A robot's tipping tray is bolted to a rail at its rear side, and the rail passes the load into an upright arm. Take the tray as level, with distances measured inward and up from the tilt axis.

The arm is a 20 mm square steel tube, centred 73 mm in and reaching from about 53 to 108 mm up; the rail is welded to its outer side. The tray's flat underside is at 110 mm. It has two M4 studs, 102 and 232 mm in, both 12 mm inboard of the arm's outer side. The deck's top is at 80 mm, and at least 10 mm must stay free above it. The arm moves in a deck slot that ends 103 mm in, with 11.5 mm free beside the arm's outer side. The worst load is 150 N, 280 mm in, on this rail alone. Hands may touch it. Make 200 a year.

An angle folded from 3 mm S235 gives a flat seat for the tray and an upright web that welds straight to the arm. It is laser-cut, folded, tumbled to take off sharp edges, and coated with the arm.

The web is 19 mm deep under the tray, which leaves 11 mm above the deck. At the arm it drops into a leg 27 mm wide, down to 61 mm, for long welds along the tube. The leg's inner edge slopes, so it passes the slot's end with about 7 mm to spare.

The weakest section is at the first stud hole. There 150 N × 178 mm = 27 N m acts on a modulus of about 260 mm³, giving roughly 105 MPa, under half the yield.

The flange starts 6 mm past the arm, so its bend clears the tube. It ends at 245 mm, just beyond the second stud. The 5.5 mm holes for M4 take up the scatter of fold and weld.

CAD program (CadQuery, mm):

```python
"""Rear rail. An angle under the tray, with a leg down the arm: x runs inward and y up from the tilt axis, z from the web's outer face toward the arm."""

import cadquery as cq

DECK_TOP = 190
REST_H = 30
PLATE, PLATE_BEND = 3, 3  # steel brackets
WIDE = {3: 4, 4: 5.5, 5: 6.5}  # holes that take up the scatter of bends, welds and printing
PIVOT_Z = 110
TRAY_N = DECK_TOP + REST_H - PIVOT_Z
TUBE = 20
ARM_Y = 98
RISER_A = 73
RAIL_END, RAIL_DEEP, RAIL_LEG, RAIL_FLANGE = 245, 19, (99, 90, 61), 17
TRAY_STUDS, TRAY_STUD_Y = (102, 232), 96

start, top, low = RISER_A - TUBE / 2, TRAY_N - PLATE - PLATE_BEND, TRAY_N - RAIL_DEEP
span = (RISER_A + TUBE / 2 + 6, RAIL_END)
middle, length = (span[0] + span[1]) / 2, span[1] - span[0]

web = (
    cq.Workplane("XY")
    .polyline([(start, RAIL_LEG[2]), (RAIL_LEG[1], RAIL_LEG[2]), (RAIL_LEG[0], low), (RAIL_END, low), (RAIL_END, top), (start, top)])
    .close()
    .extrude(PLATE)
    .edges("|Z and <X").edges(">Y").fillet(2)
    .edges("|Z and >X").edges("<Y").fillet(2)
    .edges("|Z")
    .filter(lambda e: e.Center().x < RAIL_LEG[0] + 1 and e.Center().y < low + 1)
    .fillet(3)
)

bend = (
    cq.Workplane("XZ", origin=(0, top, 0))
    .moveTo(middle, PLATE / 2)
    .rect(length, PLATE)
    .revolve(90, (0, PLATE + PLATE_BEND), (1, PLATE + PLATE_BEND))
)

flange = (
    cq.Workplane("XZ", origin=(0, TRAY_N, PLATE + PLATE_BEND))
    .moveTo(middle, RAIL_FLANGE / 2)
    .rect(length, RAIL_FLANGE)
    .pushPoints([(a, ARM_Y + TUBE / 2 - PLATE_BEND - TRAY_STUD_Y) for a in TRAY_STUDS])
    .circle(WIDE[4] / 2)
    .extrude(PLATE)
    .edges("|Y and >Z")
    .fillet(2)
)

result = web.union(bend).union(flange)
```
